A brush turns at 60 rpm beside the hull of a weeding boat. Where its shaft leaves the hull, stems and string would wind on and ruin the lip seal. This part keeps them out.

- Datum: the hull's flat side, on the shaft axis; distances run outboard.
- A fixed metal sleeve stands out of the hull: flange 36 in diameter to 3, then a spigot of 28.7 to 14. The spigot has a groove from 4 to 7, 26.7 in diameter at its bottom.
- The brush core, 26 in diameter, begins at 16 and turns with the shaft. It can move 0.2 sideways.
- The first bristle sockets begin at 50.8 and turn too.
- The part stands still. It must go on and come off by hand, without tools, once the brush is removed.
- Mud, water and sun; 100 a year.

Stems must find no step to catch on and no open shaft to wind round. The cover is therefore a bell that falls from 90 mm at the hull to a narrow neck, 48 long. That leaves 2.8 mm to the first bristle sockets. The neck's bore is 29 mm. It slides over the spigot and then surrounds the turning core with 1.5 mm of space, over 32 mm of length.

Printed PA12 suits 100 a year. It makes the hollow bell and its inner clips in one piece without a tool, and it is tough enough to flex.

Slits 1.5 wide and 22 long free three fingers in the neck. Each carries a barb, 0.65 high, that drops into the sleeve's groove. The barb's outboard side slopes at 35 degrees, so a firm pull lifts it out again. I estimate 40 N, to be tested.

The bell's wall is 1.5 mm and the neck's 2.7 mm.

The part in CadQuery (millimetres):

```python
"""Weed cover."""

import math
import cadquery as cq

SLEEVE_FLANGE_T = 3
COVER_D, COVER_L, COVER_T, NECK_BORE, NECK_L, NECK_T = 90, 48, 1.5, 29, 10, 2.7
BARB = 0.65
BARB_AT = 7
BARB_SLOPE = 35
FINGERS, FINGER_L, FINGER_ANGLE, FINGER_SLIT = 3, 22, 60, 1.5


def half_section(*points):
    """Radii and heights of a round piece."""
    return cq.Workplane("XZ").polyline(points).close()


bore, neck, rim, crown = NECK_BORE / 2, NECK_BORE / 2 + NECK_T, COVER_D / 2, COVER_L - NECK_L
cover = (
    cq.Workplane("XZ")
    .moveTo(rim, 0)
    .radiusArc((neck, crown), -rim)
    .lineTo(neck, crown - COVER_T - 0.2)
    .radiusArc((rim - COVER_T, 0), rim - COVER_T)
    .close()
    .revolve(360, (0, 0, 0), (0, 1, 0))
)
start, crest = SLEEVE_FLANGE_T + 0.5, BARB_AT - BARB / math.tan(math.radians(BARB_SLOPE))
cover = cover.union(
    half_section((bore + 0.4, start), (neck, start), (neck, COVER_L - 0.5), (neck - 0.5, COVER_L), (bore, COVER_L), (bore, start + 0.4))
    .revolve(360, (0, 0, 0), (0, 1, 0))
)
barb = half_section(
    (bore + 0.4, start), (bore + 1, start), (bore + 1, BARB_AT), (bore, BARB_AT), (bore - BARB, crest), (bore - BARB, crest - 0.6)
).revolve(FINGER_ANGLE, (0, 0, 0), (0, 1, 0))
for k in range(FINGERS):
    cover = cover.union(barb.rotate((0, 0, 0), (0, 0, 1), k * 360 / FINGERS))
for side in (0, FINGER_ANGLE):
    cover = cover.cut(
        cq.Workplane("XY")
        .polarArray(bore, side, 360, FINGERS)
        .rect(3 * NECK_T, FINGER_SLIT)
        .extrude(FINGER_L + start)
    )

result = cover
```
